- Job: carry one free-running wheel of a pool cleaning robot on the side wall of its chassis.
- Datum: inner face of the wall, outward positive.
- Chassis: an ASA boss with a straight 10 mm bore runs from 0 to 14.5 mm. Inside the wall, 10 mm is free.
- Wheel: its two plastic bushes have a 10 mm bore and measure 21.4 mm over their flanges. They need about 0.15 mm of running play and 0.4 mm of end float.
- An M5 × 10 screw with a washer of 15 × 1.2 mm keeps the wheel on.
- Load: 110 N across the axle at 29.8 mm, when the full robot is set down on one wheel. Speed is 24 rpm.
- Chlorinated or salt water, with sand.
- 120,000 a year.

The axle stands still, so it can be pressed in from inside the wall, where a 16 × 3 mm head stops it from pulling outward.

At 120,000 a year cold heading forms head and shank with little waste; the end is then drilled and tapped. Stainless 316 withstands the pool water.

The seat is knurled to grip the ASA and ends 0.4 mm short of the boss face. The journal beyond it is 9.85 mm, which gives the bushes their 0.15 mm. The shank is 36.3 mm long, so the washer stops on its end and leaves the hub its float.

110 N acts 15.3 mm outside the boss: 1,680 N mm on a 9.85 mm section is 18 MPa. The plastic matters more: over the 14.1 mm seat its edge sees about 8 MPa, which ASA bears.

The M5 thread is 11 mm deep for 8.8 mm of screw. Its drilled hole ends outside the boss, so the most loaded section stays solid.

The model, in CadQuery:

```python
"""Axle."""

import math
import cadquery as cq

AXLE_D, AXLE_PLAY, AXLE_BOSS_X, AXLE_END_X = 10, 0.15, 138.7, 160.5
BAY_X = 124.3


def tan(degrees):
    return math.tan(math.radians(degrees))


def turned(corners):
    """A profile (r, z), revolved about the Z axis."""
    return cq.Workplane("XZ").polyline(corners).close().revolve(360, (0, 0, 0), (0, 1, 0))


AXLE_HEAD_D, AXLE_HEAD_T, AXLE_TAP_DEPTH = 16, 3, 11
AXLE_LENGTH, AXLE_SEAT = AXLE_END_X - BAY_X + 0.1, AXLE_BOSS_X - BAY_X - 0.3


def axle_profile():
    """z = 0 under the head: the knurled seat, then the journal, which has the bushes' play."""
    head, seat, journal = AXLE_HEAD_D / 2, AXLE_D / 2 + 0.04, (AXLE_D - AXLE_PLAY) / 2  # the knurl's crests are left out
    return [(0, -AXLE_HEAD_T), (head - 0.5, -AXLE_HEAD_T), (head, 0.5 - AXLE_HEAD_T), (head, 0), (seat, 0), (seat, AXLE_SEAT - 0.4), (journal, AXLE_SEAT),
            (journal, AXLE_LENGTH - 0.5), (journal - 0.5, AXLE_LENGTH), (0, AXLE_LENGTH)]


tap, drill = AXLE_LENGTH - AXLE_TAP_DEPTH, AXLE_LENGTH - AXLE_TAP_DEPTH - 2.5
axle = turned(axle_profile())
axle = axle.cut(turned([(0, drill - 2.1 / tan(59)), (2.1, drill), (2.1, tap), (2.5, tap), (2.5, AXLE_LENGTH), (0, AXLE_LENGTH)]))  # M5

result = axle
```
